We need the pivot on which one wheel pair of a 390 kg indoor robot swings, 1° each way, to follow uneven floors.

Measure along the pivot from its middle. Two bronze bushes, bore 20 mm, sit in the swinging frame from 52 to 65 mm on each side. Two fixed steel plates with 20 mm holes carry the pivot's ends, from 65.8 to 73.8 mm on each side. The pivot goes in from one end, after the frame has been lifted into place, and must not wander out. It has to come out again to change the bushes.

If the other wheels unload for a moment, it carries the whole robot, 3.9 kN downward, shared by both ends. Expect building dust and no regular greasing. 60 a year.

The bushes and plates set the diameter, so what remains is fit, length and how the pin is kept in. I turn it from C45 bar to 19.96 mm: 0.04 of play lets it slide through four bores in line by hand.

Each end takes 1.95 kN, 11.3 mm from the middle of the bush to the middle of the plate. That gives 1,950 x 11.3 / 781 = 28 MPa in bending, so the steel needs no hardening for strength.

A head on one end would need thicker bar and more turning. Instead both ends are alike, with a groove 19 mm across and 1.3 wide for a standard circlip. The grooves start 74 mm from the middle, 0.2 outside the plates. Beyond each groove 2.7 mm of full diameter backs the clip, which makes the pin 156 mm long. Chamfers of 0.5 lead it into the bushes.

The part in CadQuery (millimetres):

```python
"""Rocker pin."""

import cadquery as cq

SLIP = 0.04
LEAD_IN = 0.5
SIDE_T = 8
ROCKER_X = 62
PIVOT_D = 20
PIVOT_FLANGE = 3
CROSS_IN = ROCKER_X + PIVOT_FLANGE + 0.8
PIN_END = CROSS_IN + SIDE_T + 0.2

r = (PIVOT_D - SLIP) / 2
pin = (
    cq.Workplane("XY")
    .circle(r)
    .extrude(PIN_END + 4, both=True)
    .faces("<Z or >Z")
    .edges()
    .chamfer(LEAD_IN)
)

# DIN 471 grooves
groove = cq.Workplane("XY").workplane(offset=PIN_END).circle(r + 1).circle(9.5).extrude(1.3)
pin = pin.cut(groove).cut(groove.mirror("XY"))

result = pin
```
